The visible shell under a round bar stool cushion, to suit a bright-metal diner look. Datum: its underside, on the turning axis.

- Below: a flat swivel plate with four M6 bolts at radius 97, at quarter turns from straight back.
- Inside: wooden blocks on the floor hold the seat board 52 mm above it. Those over the swivel carry the 1,500 N sitter; others, at the post tubes, reach radius 168.
- Two 25.4 mm back-post tubes lie level, 33.5 mm up and 148.5 mm left and right, running front to back and out at the rear. Each has vertical M6 bolts 42 mm ahead of and behind the axis, loaded with 1,040 N.
- Above: the covered seat board, 346.8 mm across, enters the mouth. A 6 mm bead round it, on a 352.8 mm circle with its centre 68 mm up, rests on the rim.
- Wet wiping; knees and shoes.
- 2,000 a year, without a deep-drawing press.

With no drawing press, I spin the pan from 1 mm DC01 steel and chrome it. The blocks carry the sitter, so the floor is only clamped and can be thin.

The wall is 356 mm across and 65 mm high, which brings the rim up under the bead. The rim turns inward by 2.6 mm, so the raw edge is hidden, and about 1 mm stays free round the covered board. Three grooves, some 1.8 mm deep, make the ribs and stiffen the wall. Rim and grooves trap a solid mandrel, so it has to be split. The corner radius of 10 mm is easy to spin and keeps the floor flat out to radius 168, where the blocks end.

The post tubes cross the wall at a slant. Their openings are therefore ovals, 59 x 28.5 mm, milled square to the wall, with about 1.5 mm free above and below the tube. Eight 8 mm floor holes give the M6 bolts room to line up.

The model, in FreeCAD:

```python
"""Pan."""

from math import degrees
import FreeCAD as App
import Part
from FreeCAD import Vector

tube_d = 25.4
tube_r = tube_d / 2
hoop_z = 474
spacer_h = 2
swivel_h = 19
swivel_bolt_r = 97
swivel_z = hoop_z + tube_r + spacer_h
pan_d, pan_h, pan_corner = 356, 65, 10
pan_t, pan_centre_hole, seat_bolt_hole = 1, 10, 8
rim_r, rim_w, rim_rise = 2, 2.6, 0.5  # the rim is rolled inward under the welt
groove_z, groove_pitch, groove_count, groove_w, groove_depth = 18, 15, 3, 10, 2.2
batten_h = 52
vinyl = 0.9
pan_z = swivel_z + swivel_h
board_z = pan_z + pan_t + batten_h
back_y, back_z, back_lean = 44, 895, 11.3
core_r = 330
card_t = 2
hem_t = 2
card_r = core_r + 2 * hem_t
rear_r = card_r + card_t + vinyl
post_s = 133
post_z = -35
post_skew = 2.7
tail_screw_y = 42
opening_l, opening_h, opening_angle = 59, 28.5, 58.3  # ovals in the pan wall, to either side of the back
lower_cradle_h = 25
upper_cradle_h = 12
cradle_depth = (lower_cradle_h + tube_d + upper_cradle_h - batten_h) / 2
tail_z = board_z - upper_cradle_h + cradle_depth - tube_r
back = App.Placement(Vector(0, back_y, back_z), App.Rotation(Vector(1, 0, 0), back_lean))


def on_back(s, z, r):
    """A place on the backrest at radius r; its y points to the sitter."""
    turn = App.Placement(Vector(0, 0, 0), App.Rotation(Vector(0, 0, 1), degrees(s / core_r)))
    return turn * App.Placement(Vector(0, -r, z), App.Rotation())


def post_place(side):
    """A post in the backrest's frame, from midway between its screws; side 1 is +x."""
    skew = App.Placement(Vector(0, 0, 0), App.Rotation(Vector(0, 1, 0), -side * post_skew))
    return on_back(side * post_s, post_z, rear_r + tube_r) * skew


upright = back * post_place(1)
upright_dir = upright.Rotation.multVec(Vector(0, 0, 1))
elbow = upright.Base - upright_dir * ((upright.Base.z - tail_z) / upright_dir.z)
tail_x = elbow.x
tail_screws = [(side * tail_x, y) for side in (-1, 1) for y in (-tail_screw_y, tail_screw_y)]
seat_bolts = [(swivel_bolt_r, 0), (0, swivel_bolt_r), (-swivel_bolt_r, 0), (0, -swivel_bolt_r)]


def pan_line(t):
    """Pan wall at depth t from its inside, from the middle of the floor to the rim: start, arcs, end."""
    r = pan_d / 2 - pan_t
    points = [(0, pan_t), (r, pan_t)]
    for k in range(groove_count):
        z = groove_z + k * groove_pitch
        points += [(r, z - groove_w / 2), (r - groove_depth, z), (r, z + groove_w / 2)]
    points += [(r, pan_h - pan_t - rim_rise), (r - rim_w, pan_h - pan_t)]
    points = [Vector(x, 0, z) for x, z in points]
    radii = [pan_corner - pan_t] + [5, -4, 5] * groove_count + [rim_r]  # negative where the wall bends outward

    normals = [Vector(b.z - a.z, 0, a.x - b.x).normalize() for a, b in zip(points, points[1:])]
    arcs = []
    for corner, n0, n1, radius in zip(points[1:], normals, normals[1:], radii):
        n = n0 + n1
        centre = corner - n * (2 * radius / n.Length**2)
        arcs.append([centre + d * (radius + t) for d in (n0, n * (1 / n.Length), n1)])
    return points[0] + normals[0] * t, arcs, points[-1] + normals[-1] * t


inner_start, inner_arcs, inner_end = pan_line(0)
outer_start, outer_arcs, outer_end = pan_line(pan_t)

profile = []
last = inner_start
for a, mid, b in inner_arcs:
    profile += [Part.LineSegment(last, a), Part.Arc(a, mid, b)]
    last = b
profile += [Part.LineSegment(last, inner_end), Part.LineSegment(inner_end, outer_end)]
last = outer_end
for a, mid, b in reversed(outer_arcs):
    profile += [Part.LineSegment(last, b), Part.Arc(b, mid, a)]
    last = a
profile += [Part.LineSegment(last, outer_start), Part.LineSegment(outer_start, inner_start)]

face = Part.Face(Part.Wire([curve.toShape() for curve in profile]))
part = face.revolve(Vector(0, 0, 0), Vector(0, 0, 1), 360)
# the seam of the wall goes to the middle of an opening, so that it splits no face
part = part.rotated(Vector(0, 0, 0), Vector(0, 0, 1), opening_angle - 90)

for places, d in (([(0, 0)], pan_centre_hole), (seat_bolts + tail_screws, seat_bolt_hole)):
    for x, y in places:
        part = part.cut(Part.makeCylinder(d / 2, 2 * pan_t, Vector(x, y, 0)))

centre = Vector(0, -pan_d / 2 - 10, tail_z - pan_z)
oval = Part.Ellipse(centre + Vector(opening_l / 2, 0, 0), centre + Vector(0, 0, opening_h / 2), centre)
opening = Part.Face(Part.Wire([oval.toShape()])).extrude(Vector(0, 20, 0))
for side in (-1, 1):
    part = part.cut(opening.rotated(Vector(0, 0, 0), Vector(0, 0, 1), side * opening_angle))

result = part
Part.show(result)
```
